Please design the left end housing of an oil-free piston vacuum pump, 10,000 a year. Sizes in mm, outward from the motor's middle and from the shaft axis.

- Motor shell: 126.88 outside, ends at 29. Four M5 bolts on a 117 circle clamp it. Rotor gap 0.35.
- 6203 bearing: 52.1 to 64.1, then a wave washer to 66.
- Cylinder: centred at 77, stands 90 above the shaft. Four M5 screws on 64 x 96; 4 mm dowel 48 to the rear. Piston load 490 N.
- Rod: 76 wide, enters from above, sweeps a 60 radius.
- Fan: 116 diameter, 104 to 119; guard at 132. Its air cools crank and motor, then escapes. Two 2.9 mm screws, one each side at 127.5 and level with the shaft, hold the guard from outside.
- Keys reach screws at 92.5, level with the shaft, and at 77, 39 below.
- M6 studs: at 111.5, 44.5 either side, 70 below, entering 12.

Before machining, the part must also suit the opposite end, which takes an M4 earth screw on the motor side: its boss ends at 58, 29 to the front and 29 below. Any casting die can have four slides at most.

Bearing, shell, cylinder and feet must keep their places to one another, so one die-cast A380 body carries them all. The die parts on the upright plane through the shaft. Four slides form the motor side, crank side, tower and sole.

The bearing seat and the 127 mm shell spigot are machined in one set-up. The shell's play is then 0.06 mm a side, against a rotor gap of 0.35 mm.

The tower is 83 mm clear at its narrowest, so the 76 mm rod passes. The barrel's wall is 3 mm at the fan end and thickens inward with draft.

Four 22 mm vents sit between the tie bolts. Air through them leaves by five slots under the barrel; the rest leaves by side slots, tower windows and the tower's open top. Holes of about 10 mm admit the keys.

The M6 bosses are 7 mm high and open above, so a 12 mm stud does not bottom. Dowel bosses are cast front and rear, but only the rear one is drilled. That lets the casting serve either end.

CAD program (CadQuery, mm):

```python
"""Left crankcase."""

from math import cos, radians, sin, tan
import cadquery as cq

DRAFT, CORE_DRAFT, STOCK = 1, 2, 0.4
AXIS_Z = 70
BARREL_R, BARREL_WALL = 68, 3
CASE_IN, CASE_OUT = 24, 132
CYLINDER_X = 77
TOWER, TOWER_WALL = 92, 3.5
DECK, DECK_Z, DECK_EDGE, DECK_BEVEL = 107, 90, 9, 3.5
NUB_W, NUB_H, NUB_OUT = 10, 6, 3  # on the deck's inner edge
WINDOW_L, WINDOW_H, WINDOW_Z = 53, 17, 67.5
RIB_PITCH, RIB_T = 14.5, 2.8
SLOT_X, SLOT_Z, SLOT_L, SLOT_W = 71, 27, 32, 6.5
KEY_HOLE, KEY_HOLE_Z = 10, -39
PAD_X, PAD = 111.5, 21
MOUNT_X, MOUNT_Y, MOUNT_HOLE = 223, 89, 6
FOOT_W, FOOT_RIB, FOOT_T, FOOT_BOSS, FOOT_BOSS_H = 28, 3, 5, 18, 7
SADDLE_W, SADDLE_R, SADDLE_DROP = 37, 67.6, 1.9
GUARD_SCREW_X = 127.5
WALL_IN, WALL_OUT = 63, 66.5  # bearing wall
HUB_X, HUB_D, SEAT_X, LIP_X, LIP_D = 51, 48, 66, 68.5, 33
VENT_R, VENT_D = 41, 22
OUTLETS, OUTLET_X, OUTLET_L, OUTLET_W, OUTLET_PITCH = 5, 45, 26, 6, 10  # under the end turns
LEAD_IN = 0.5  # on the bearing seats
SPIGOT, SHOULDER_R = 5, 62.5  # the shell butts on a shoulder all round
TIE_R, TIE_BOSS_X, BOSS_D = 58.5, 53, 10.5
EARTH_Y, EARTH_Z, EARTH_X = -29, -29, 58
MAIN_D = 40
SHELL_D = 127
SET_SCREW_X = 92.5
CORNER = 3
SCREW_X, SCREW_Y = 32, 48
DOWEL_D = 4
DOWEL_IN = 8
DOWEL_Y = SCREW_Y
DOWEL_FIT = 0.02
HEAD_SCREWS = [(i * SCREW_X, j * SCREW_Y) for j in (-1, 1) for i in (-1, 1)]
TIE_BOLTS = [(TIE_R * cos(radians(a)), TIE_R * sin(radians(a))) for a in range(45, 360, 90)]


def lean(length, angle=DRAFT):
    return length * tan(radians(angle))


def facing(origin, way):
    """A plane that looks along a main axis; its x is the piece's x, or y if it looks along x."""
    return cq.Plane(origin, (0, 1, 0) if way[0] else (1, 0, 0), way)


def copies(solid, places, way):
    return cq.Workplane(obj=cq.Compound.makeCompound([solid.moved(cq.Location(facing(p, way))) for p in places]))


def pins(places, way, d, length, draft=CORE_DRAFT):
    """Drafted bosses or cored holes, which narrow along way."""
    return copies(cq.Solid.makeCone(d / 2, d / 2 - lean(length, draft), length), places, way)


def drill(places, way, d, depth):
    return copies(cq.Solid.makeCylinder(d / 2, depth), places, way)


def turned(*outline):
    """A solid of revolution about x from (radius, x) corners."""
    plane = cq.Plane((0, 0, 0), (0, 0, -1), (0, -1, 0))
    return cq.Workplane(plane).polyline(outline).close().revolve(360, (0, 0, 0), (0, 1, 0))


def trim(body, origin, normal):
    """Keep what lies on the side of the plane that the normal points to."""
    return body.cut(cq.Workplane(cq.Plane(origin, (1, 0, 0), normal)).rect(500, 500).extrude(-300))


def rounded(width, height, corner):
    return cq.Sketch().rect(width, height).vertices().fillet(corner)


def tower_body(levels):
    """A square body over the cylinder's axis through (z, size, corner radius); its ends are drafted from y = 0."""
    plans = []
    for z, size, corner in levels:
        h = size / 2
        points = [(h + lean(h), 0), (h, h), (-h, h), (-h - lean(h), 0), (-h, -h), (h, -h), (h + lean(h), 0)]
        plan = cq.Sketch().polygon(points).vertices("<Y or >Y").fillet(corner)
        plans.append(plan.moved(cq.Location((CYLINDER_X, 0, z))))
    return cq.Workplane().placeSketch(*plans).loft(ruled=True)


def motor_room():
    """The hollow on the motor's side of the bearing wall."""
    mouth, step, seat, floor = SHELL_D / 2 - STOCK, CASE_IN + SPIGOT - STOCK, MAIN_D / 2 - STOCK, SEAT_X - STOCK
    room = (
        turned((0, CASE_IN), (mouth, CASE_IN), (mouth - lean(step - CASE_IN), step), (SHOULDER_R, step), (SHOULDER_R - lean(WALL_IN - step), WALL_IN),
               (HUB_D / 2 + 0.5, WALL_IN), (HUB_D / 2, HUB_X), (seat, HUB_X), (seat - lean(floor - HUB_X), floor),
               (LIP_D / 2 + 0.1, floor), (LIP_D / 2, LIP_X), (0, LIP_X))
        .edges("%CIRCLE")
        .filter(lambda e: abs(e.Center().x - WALL_IN) < 0.1)
        .fillet(1.5)
    )
    bosses = (  # bosses of the tie bolts
        cq.Workplane(facing((WALL_IN, 0, 0), (-1, 0, 0)))
        .polarArray(TIE_R + BOSS_D / 2, 45, 360, 4)
        .slot2D(2 * BOSS_D, BOSS_D)
        .extrude(WALL_IN - TIE_BOSS_X, taper=DRAFT)
    )
    return room.cut(bosses).cut(pins([(WALL_IN, EARTH_Y, EARTH_Z)], (-1, 0, 0), BOSS_D, WALL_IN - EARTH_X))


def crank_room():
    """The hollow for crank and fan, with the vents and bolt holes through the bearing wall."""
    mouth = BARREL_R - BARREL_WALL
    vents = [(VENT_R, 0), (0, VENT_R), (-VENT_R, 0), (0, -VENT_R)]
    return (
        turned((0, LIP_X), (HUB_D / 2 - 2, LIP_X), (HUB_D / 2, WALL_OUT), (mouth - lean(CASE_OUT - WALL_OUT), WALL_OUT), (mouth, CASE_OUT), (0, CASE_OUT))
        .edges("%CIRCLE")
        .filter(lambda e: abs(e.Center().x - WALL_OUT) < 0.1)
        .fillet(1)
        .union(pins([(WALL_OUT, y, z) for y, z in vents], (-1, 0, 0), VENT_D, WALL_OUT - WALL_IN, draft=5))
        .union(pins([(WALL_OUT, y, z) for y, z in TIE_BOLTS], (-1, 0, 0), 3.8, WALL_OUT - TIE_BOSS_X))
    )


def tower_room():
    """The hollow that the rod works in, open to the crank room."""
    low, high = TOWER - 2 * TOWER_WALL, DECK - 2 * TOWER_WALL
    return (
        tower_body([(40, low - 2, 3), (DECK_Z - DECK_EDGE - 1, low, 3), (DECK_Z - DECK_EDGE + 2, high - 1, 2), (DECK_Z + STOCK, high, 2)])
        .cut(turned((0, CASE_IN), (BARREL_R, CASE_IN), (BARREL_R, WALL_OUT + 2), (0, WALL_OUT + 5)))
        .cut(pins([(CYLINDER_X + x, y, DECK_Z - DECK_EDGE - 2) for x, y in HEAD_SCREWS + [(0, -DOWEL_Y), (0, DOWEL_Y)]], (0, 0, 1), BOSS_D, DECK_EDGE + 3))
        .union(pins([(CYLINDER_X + x, y, DECK_Z + STOCK) for x, y in HEAD_SCREWS], (0, 0, -1), 3.8, 10))
        .union(pins([(CYLINDER_X, s * DOWEL_Y, DECK_Z + STOCK) for s in (-1, 1)], (0, 0, -1), DOWEL_D - 0.8, DOWEL_IN))
    )


def sole_cores():
    """Two pockets that thin the foot, and the slots by which the fan's air leaves the motor."""
    spread = 2 * lean(20, CORE_DRAFT)
    pockets = (
        cq.Workplane("XY", origin=(MOUNT_X / 2, 27, -AXIS_Z - 20))
        .placeSketch(rounded(20, 21, 4))
        .extrude(23, taper=4)
        .mirror("XZ", union=True)
    )
    outlets = (
        cq.Workplane("XY", origin=(OUTLET_X, 0, -AXIS_Z - 20))
        .rarray(1, OUTLET_PITCH, 1, OUTLETS)
        .slot2D(OUTLET_L + spread, OUTLET_W + spread)
        .extrude(34, taper=CORE_DRAFT)
    )
    return pockets.union(outlets)


def foot():
    """A sole with two bolt bosses between two ribs; the sole has stock and draft below."""
    x, floor, toe = MOUNT_X / 2, -AXIS_Z, MOUNT_Y / 2 + 1.5
    half = (
        cq.Workplane("YZ", origin=(x, 0, 0))
        .polyline([(0, floor - 2), (toe - 0.6, floor - 2), (toe + 12, floor + 38), (0, floor + 38)])
        .close()
        .extrude(FOOT_W, both=True)
    )
    sides = cq.Workplane(facing((x, 0, floor), (0, 1, 0))).rect(FOOT_W + 2 * lean(toe), 100).extrude(BARREL_R, taper=DRAFT)
    pocket = (
        cq.Workplane(facing((x, 60, floor + FOOT_T + 20), (0, -1, 0)))
        .placeSketch(rounded(FOOT_W - 2 * FOOT_RIB + 1, 41, 1.5))
        .extrude(28, taper=DRAFT)
    )
    boss_top = cq.Plane((x, 0, floor + FOOT_BOSS_H + lean(MOUNT_Y / 2)), (1, 0, 0), (0, lean(1), 1))
    boss = arch(boss_top, FOOT_BOSS, MOUNT_Y / 2).extrude(-FOOT_BOSS_H - 3)
    half = trim(half.intersect(sides).cut(pocket).union(boss), (x, toe, floor - STOCK), (0, -lean(1), 1))
    saddle = (  # a saddle thickens the barrel and fades out toward its middle height
        cq.Workplane(facing((x, 0, floor), (0, 1, 0)))
        .rect(SADDLE_W + 2 * lean(BARREL_R), 2 * AXIS_Z)
        .extrude(BARREL_R, taper=DRAFT)
        .intersect(
            turned((0, x - SADDLE_W), (SADDLE_R, x - SADDLE_W), (SADDLE_R, x + SADDLE_W), (0, x + SADDLE_W))
            .translate((0, 0, -SADDLE_DROP))
        )
    )
    return half.union(saddle).mirror("XZ", union=True)


def crankcase_casting():
    """One casting serves both ends; the die parts at y = 0 and four slides form the rooms."""
    under = DECK_Z - DECK_EDGE - DECK_BEVEL
    case = turned((0, CASE_IN), (BARREL_R, CASE_IN), (BARREL_R, CASE_OUT), (0, CASE_OUT))

    deck = tower_body([(under - 1, DECK - 2 * DECK_BEVEL - 2, CORNER), (DECK_Z - DECK_EDGE, DECK, CORNER), (DECK_Z + STOCK, DECK, CORNER)])
    for s in (-1, 1):
        deck = trim(deck, (0, s * TOWER / 2, under), (0, -s * lean(1), 1))
    case = case.union(deck)

    tower = tower_body([(40, TOWER, 2), (under + 1, TOWER, 2)])
    tower = tower.cut(drill([(CYLINDER_X + x, y, under + 1) for x, y in HEAD_SCREWS], (0, 0, -1), 5.5, 40))  # flutes under the head screws
    for s in (-1, 1):
        window = (
            cq.Workplane(facing((CYLINDER_X, s * TOWER / 2, WINDOW_Z), (0, -s, 0)))
            .slot2D(WINDOW_L, WINDOW_H)
            .extrude(2 * TOWER_WALL, taper=CORE_DRAFT)
        )
        ribs = (
            cq.Workplane(facing((CYLINDER_X, s * (TOWER / 2 - 5), under - 17), (0, s, 0)))
            .rarray(RIB_PITCH, 1, 3, 1)
            .rect(RIB_T, 38)
            .extrude(9.5, taper=CORE_DRAFT)
        )
        tower = tower.cut(window).union(ribs)
    tower = tower.union(pins([(CYLINDER_X + x, TOWER / 2, WINDOW_Z) for x in (-39, 39)], (0, 1, 0), 8, 0.4))  # ejector pads
    case = case.union(tower)

    for s in (-1, 1):
        nub = (
            cq.Workplane(facing((CYLINDER_X - DECK / 2, 0, DECK_Z - NUB_H / 2), (0, s, 0)))
            .rect(2 * NUB_OUT, NUB_H - STOCK)
            .extrude(NUB_W / 2, taper=CORE_DRAFT)
        )
        case = case.union(nub)
    case = case.union(foot())

    pad = (  # raised pad for the date stamp
        cq.Workplane(facing((PAD_X, 2 - BARREL_R, 0), (0, -1, 0)))
        .rect(PAD, PAD)
        .extrude(3, taper=5)
        .intersect(turned((0, -CASE_OUT), (BARREL_R + 0.4, -CASE_OUT), (BARREL_R + 0.4, CASE_OUT), (0, CASE_OUT)))
    )
    case = case.union(pad)

    for s in (-1, 1):
        slot = (
            cq.Workplane(facing((SLOT_X, s * BARREL_R, SLOT_Z), (0, -s, 0)))
            .slot2D(SLOT_L, SLOT_W, 90)
            .extrude(21.5, taper=DRAFT)
        )
        case = (
            case.cut(slot)
            .cut(pins([(CYLINDER_X, s * 60, KEY_HOLE_Z)], (0, -s, 0), KEY_HOLE + 0.4, 16, DRAFT))  # for the key of the rod's clamp screw
            .cut(pins([(GUARD_SCREW_X, s * (BARREL_R + 0.5), 0)], (0, -s, 0), 3.4, 5))
        )
    case = case.cut(pins([(SET_SCREW_X, BARREL_R + 0.5, 0)], (0, -1, 0), KEY_HOLE + 0.4, 6))  # for the key of the set screw
    case = case.cut(pins([(SET_SCREW_X, BARREL_R + 0.5, 0)], (0, -1, 0), 15, 1.1, 10))
    for room in (motor_room(), crank_room(), tower_room(), sole_cores()):
        case = case.cut(room)
    return case


def arch(plane, width, height):
    """The outline of a round-topped boss that stands on y = 0, with its centre at that height."""
    x, y = width / 2 * cos(radians(CORE_DRAFT)), height + width / 2 * sin(radians(CORE_DRAFT))
    return (
        cq.Workplane(plane)
        .moveTo(-x, y)
        .lineTo(-x - lean(y, CORE_DRAFT), 0)
        .lineTo(x + lean(y, CORE_DRAFT), 0)
        .lineTo(x, y)
        .threePointArc((0, height + width / 2), (-x, y))
        .close()
    )


tie_hole = 5.5
rear = -1

case = trim(crankcase_casting(), (0, 0, DECK_Z), (0, 0, -1))
case = trim(case, (0, 0, -AXIS_Z), (0, 0, 1))
seat_r = MAIN_D / 2
case = (
    case.cut(drill([(CASE_IN, 0, 0)], (1, 0, 0), SHELL_D, SPIGOT))
    .cut(turned((0, HUB_X), (seat_r + LEAD_IN, HUB_X), (seat_r, HUB_X + LEAD_IN), (seat_r, SEAT_X), (0, SEAT_X)))
    .cut(drill([(CYLINDER_X, rear * DOWEL_Y, DECK_Z)], (0, 0, -1), DOWEL_D - DOWEL_FIT, DOWEL_IN))
    .cut(drill([(CYLINDER_X, rear * DOWEL_Y, DECK_Z)], (0, 0, -1), DOWEL_D - 0.2, DOWEL_IN + 0.6))
    .cut(drill([(TIE_BOSS_X, y, z) for y, z in TIE_BOLTS], (1, 0, 0), tie_hole, WALL_OUT - TIE_BOSS_X))
    .cut(drill([(CYLINDER_X + x, y, DECK_Z) for x, y in HEAD_SCREWS], (0, 0, -1), 5, 15))
    .cut(drill([(MOUNT_X / 2, s * MOUNT_Y / 2, -AXIS_Z) for s in (-1, 1)], (0, 0, 1), MOUNT_HOLE, FOOT_BOSS_H + 1))
)

result = case
```
